Two clamps hold a 1 kg air hammer on a thin-walled beam, 91 mm apart. Each has a grooved block under the barrel; you design the piece that goes over the top and holds the barrel down.

Heights are from the barrel's axis. The barrel is Ø34. The block's top is 14 mm below, and the beam's outer face 25 mm below, with a 1.2 mm wall. Block and wall share two Ø4.5 holes, 19 mm to either side of the axis. At each hole one M4 nut, 3.2 mm high, clamps the block from above; a self-locking M4 nut, 5 mm high, sits under the wall.

Collars on the hammer take the recoil along its axis. What is left for each clamp is about 50 N of lift, repeated thousands of times a minute, in dust and damp. Two a year.

Bent 4 mm rod suits this: it wraps the barrel, passes both holes and takes M4 threads directly. The bend's centreline radius is 19 mm, so the inside is 17 mm and lies on the Ø34 barrel all round the top, and the legs come down in line with the holes.

Each leg runs 35 mm below the barrel's axis. The wall's inner face is at 26.2 mm and the locking nut reaches 31.2 mm, so almost 4 mm of leg stands out beyond it and its locking ring is fully on thread.

Fifty newtons over two legs is about 3 MPa on an M4 thread, so the clamping force matters more than the load. Stainless 304 bends cold to this radius and needs no coating that shaking would rub off. The blank is a straight piece about 130 mm long, threaded for 27 mm at both ends before it is bent. The nut on the block needs 24.2 mm of that, since its top lies 10.8 mm below the barrel's axis.

CAD program (FreeCAD, mm):

```python
"""U-bolt."""

import FreeCAD as App
import Part
from FreeCAD import Vector

HAMMER_D = 34
UBOLT_D = 4
UBOLT_LEG = 35
UBOLT_Y = (HAMMER_D + UBOLT_D) / 2

# Two straight legs
leg_1 = Part.makeCylinder(UBOLT_D / 2, UBOLT_LEG, Vector(0, UBOLT_Y, -UBOLT_LEG))
leg_2 = Part.makeCylinder(UBOLT_D / 2, UBOLT_LEG, Vector(0, -UBOLT_Y, -UBOLT_LEG))

# Half-ring bend over the top, from +y to -y
profile = Part.Face(Part.Wire(Part.makeCircle(UBOLT_D / 2, Vector(0, UBOLT_Y, 0), Vector(0, 0, 1))))
bend = profile.revolve(Vector(0, 0, 0), Vector(1, 0, 0), 180)

result = bend.multiFuse([leg_1, leg_2]).removeSplitter()
Part.show(result)
```
